A rotary solenoid swings a laser's safety shutter, and two sensors report where the shutter stands; one bracket must hold all three on an aluminium optical rail. The datum is on the rail's top, directly below the solenoid's axis and in the plane of its mounting face, with x pointing along the axis toward the shutter. The rail has M4 threads at x −18, y ±12. The solenoid is 34 mm across, weighs 130 g, has its axis at z 26 and M3 threads at y ±10. The sensors are M8 × 1, 40 mm long, parallel to the axis on a 24 mm radius, 22.5° above and below the level on the +y side; they must be adjustable lengthwise. The laser beam crosses at z 58, and nothing may rise above z 50. Torque reaches 0.06 N m. Build 12 a year.

Three small units on one upright face, screwed to a level one, ask for an angle. I cut it from 3 mm steel sheet by laser, fold it once and zinc-plate it. A milled block would do no more.

The foot is 30 mm long and points away from the shutter, so its screws stay clear of the solenoid. The upright ends at z 45, just over the solenoid's top at 43 and 13 mm below the beam's centre. It reaches from y −20 to +32, because the sensors and their lock nuts are all on one side.

The sensors screw into M8 × 1 threads in the sheet. Three turns are enough once a lock nut is tightened behind, and turning the sensor sets its distance. The solenoid's screws pass through 3.4 mm holes. The torque puts only 0.06 / 0.024 = 2.5 N on each foot screw, so the 4.5 mm holes serve for lining up.

CAD program (build123d, mm):

```python
"""Shutter bracket."""

from math import cos, radians, sin
from build123d import *

X, Y, Z = Vector(1, 0, 0), Vector(0, 1, 0), Vector(0, 0, 1)
CUT = Mode.SUBTRACT


def grid(us, vs):
    """All pairs; a single number stands for plus and minus itself."""
    both = lambda v: (-v, v) if isinstance(v, (int, float)) else v
    return [(u, v) for u in both(us) for v in both(vs)]


def circle(d, angles):
    return [(d / 2 * cos(radians(a)), d / 2 * sin(radians(a))) for a in angles]


CLEAR = {3: 3.4, 4: 4.5, 5: 5.5, 6: 6.6, 8: 9, 10: 11, 12: 13}
TALL_H = 1060
STRAP = 3
BEAM_Z = 1180
AXIS_H = BEAM_Z - TALL_H
BED_T = 12
BENCH_T = 30
MOUNT_H = 20
BENCH_TOP = BED_T + MOUNT_H + BENCH_T
OPTIC_H = AXIS_H - BENCH_TOP
SHUTTER_ARM = 32
SHUTTER_FEET = grid([-18], 12)
SOLENOID_SCREWS = grid(10, [0])
SHUTTER_SWING = 45
VANE_R = 24
FLAG_SENSORS = circle(2 * VANE_R, (-SHUTTER_SWING / 2, SHUTTER_SWING / 2))


def at(x=0, y=0, z=0, way=Z, across=None):
    """A place whose z points along way and whose x points across."""
    way = Vector(way)
    return Plane((x, y, z), x_dir=across or (Y if abs(way.X) > 0.99 else X - way * way.X), z_dir=way).location


def shifted(spots, centres):
    return [(u + a, v + b) for a, b in centres for u, v in spots]


def top(z, spots, way=1):
    """Places on a level face; side() is the same for faces square to x."""
    return [at(u, v, z, Z * way) for u, v in spots]


def side(x, spots, way=1):
    return [at(x, u, v, X * way) for u, v in spots]


def rod(d, zs, places=(Location(),), mode=Mode.ADD):
    with Locations(*[p * Pos(0, 0, sum(zs) / 2) for p in places]):
        Cylinder(d / 2, abs(zs[1] - zs[0]), mode=mode)


def outline(points, r=0):
    shape = Face(Wire.make_polygon(points))
    return shape.fillet_2d(r, shape.vertices()) if r else shape


def drill(d, places, depth):
    rod(d, (-depth, 0), places, CUT)


def folded(width, legs, t, length, turn=0):
    """Sheet on z = 0, bent up at -x and +x to the heights legs (0: not bent), inside radius t."""
    w, (left, right) = width / 2, legs
    outer = ([(-w, left)] if left else []) + [(-w, 0), (w, 0)] + ([(w, right)] if right else [])
    inner = ([(w - t, right), (w - t, t)] if right else [(w, t)]) + ([(t - w, t), (t - w, left)] if left else [(-w, t)])
    section = outline(outer + inner)
    for level, r in ((0, 2 * t), (t, t)):
        section = section.fillet_2d(r, [v for v in section.vertices() if abs(v.Y - level) < 1e-6 and legs[v.X > 0]])
    extrude(Rot(0, 0, turn) * (Plane.XZ * section), length / 2, both=True)


def pierce(d, spots, t=25):
    """Holes through sheet that lies at z = 0."""
    rod(d, (-t, t), top(0, spots), CUT)


def angle(foot, height, width):
    with BuildPart() as bracket:
        folded(foot, (height, 0), STRAP, width)
    return bracket.part


with BuildPart() as part:
    with Locations(Pos(-15, 6) * Rot(0, 0, 180)):
        add(angle(30, OPTIC_H - 13, 52))
    drill(8, side(0, shifted(FLAG_SENSORS, [(0, OPTIC_H - SHUTTER_ARM)])), STRAP)
    pierce(CLEAR[4], SHUTTER_FEET, STRAP)
    drill(CLEAR[3], side(0, shifted(SOLENOID_SCREWS, [(0, OPTIC_H - SHUTTER_ARM)])), STRAP)

result = part.part
```
